Four pearl-coloured leaves decorate the face of a banjo's peghead, one in each quarter of a symmetrical pattern.

- They are let into a wooden veneer 1 mm thick, which must not be cut through.
- Datum: the pattern's centre. Each leaf has the field from 5 to 23 mm sideways and from 0.5 to 23 mm up or down; other ornaments and the tuning pegs take the rest.
- The pockets are routed with a 1 mm cutter. The joint should look tight all round.
- The face is sanded flush and lacquered after gluing.
- One shape should serve all four quarters.
- 8,000 a year, four to an instrument.

One shape can fill four mirrored quarters only if it can be turned over. The leaf is therefore a flat piece with the same outline and look on both faces, 0.5 mm thick. That leaves 0.5 mm of veneer under the pocket.

It is laser-cut from pearl-coloured acrylic sheet, which sands flush with the wood. The outline is a closed chain of seven arcs with pointed lobes, about 16 mm wide and 22 mm high.

The cutter decides the tips. The whole outline is grown by 0.45 mm, which rounds every point to that radius. With 0.05 mm of play for glue, the pocket's tips have a radius of 0.5 mm, exactly what a 1 mm cutter leaves. Sharper points would need filing by hand or leave gaps.

The part in OpenSCAD (millimetres):

```openscad
// Leaf inlay.

$fn = 96;

INLAY_T = 0.5;
STROKE = 0.9;
LEAF = [[5.8, 22], [10.5, 21.3], [14.4, 16.4], [17.2, 17.1], [19.9, 18.7], [18.3, 16.4], [17.2, 14], [19.3, 14.1], [21.3, 14],
        [15.2, 8.5], [15.6, 1.2], [12.3, 7], [11.8, 14], [10.2, 19.4], [5.8, 22]];
ARC_STEPS = 48;

// Centre of the circle through a, b and c; d is four times their signed area
function arc_centre(a, b, c, d) = [
    (a * a * (b.y - c.y) + b * b * (c.y - a.y) + c * c * (a.y - b.y)) / d,
    (a * a * (c.x - b.x) + b * b * (a.x - c.x) + c * c * (b.x - a.x)) / d
];

// Points of the arc from a through b to c, without the end point c
function three_point_arc(a, b, c) =
    let (
        d = 2 * (a.x * (b.y - c.y) + b.x * (c.y - a.y) + c.x * (a.y - b.y)),
        o = arc_centre(a, b, c, d),
        r = norm(a - o),
        start = atan2(a.y - o.y, a.x - o.x),
        end = atan2(c.y - o.y, c.x - o.x),
        ccw = (end - start + 360) % 360,
        sweep = d > 0 ? ccw : ccw - 360
    )
    [for (k = [0 : ARC_STEPS - 1])
        let (t = start + sweep * k / ARC_STEPS)
        o + r * [cos(t), sin(t)]];

outline = [
    for (i = [0 : 2 : len(LEAF) - 3])
        each three_point_arc(LEAF[i], LEAF[i + 1], LEAF[i + 2])
];

linear_extrude(height = INLAY_T)
    offset(r = STROKE / 2)
        polygon(outline);
```
